Two 15 × 28 × 7 bearings sit in a hub with a 25 mm bore between them. Their inner rings must be held 15 mm apart by a sleeve, so that a pin with an M6 screw can clamp pin head, rings, sleeve and cap into one stack, with up to about 8 kN.

The inner rings are about 19 mm across at their faces; the sleeve must not touch anything outside that. The pin, 14.99 mm, is pushed in last, from one side and without sight of the sleeve, so the sleeve may not drop out of line before then.

The stack turns slowly inside the hub, and nothing may drag. We use 32 a year.

A plain tube would fall to the bottom of the hub's bore once both bearings are in, and the pin would hit its edge. So the sleeve has a flange at mid-length, 24.5 mm across and 2 mm thick. It keeps the sleeve within 0.25 mm of the middle and still turns freely in the 25 mm bore.

The body is 19 mm outside, to bear on the inner rings only. The bore is 15.25 mm, so even a sleeve at its lowest stands only 0.12 mm in the pin's way, and the pin lifts it into line. The length is exactly the 15 mm that the bearings need.

That leaves about 100 mm² of section, but only 69 mm² on the end faces, inside their chamfers, so 8 kN of clamping gives 80 MPa in the body and 117 MPa at the ends. Aluminium 6061-T6, which yields at about 270 MPa, is strong enough, and is turned and bored in a few minutes. Chamfers of 0.3 mm guide the pin.

CAD program (CadQuery, mm):

```python
"""Lower sleeve."""

import cadquery as cq

BEARING = {6000: (10, 26, 8), 6902: (15, 28, 7), 6805: (25, 37, 7), 6005: (25, 47, 12)}  # bore, outside, width
SHAFT_D = 15
SPACER_BORE = SHAFT_D + 0.25
SHOULDER_D = 19  # bears on a 6902's inner ring only
LOWER_HUB_W = 14.5
SLEEVE_FLANGE = (24.5, 2)


def hub_sleeve(outer):
    """Between the inner rings of a hub; its flange centres it until the pin is in."""
    half, (flange, thick) = outer - BEARING[6902][2], SLEEVE_FLANGE
    return (
        cq.Workplane("XY")
        .cylinder(2 * half, SHOULDER_D / 2)
        .union(cq.Workplane("XY").cylinder(thick, flange / 2))
        .faces(">Z")
        .workplane()
        .hole(SPACER_BORE)
        .faces("<Z or >Z")
        .edges()
        .chamfer(0.3)
    )


result = hub_sleeve(LOWER_HUB_W)
```
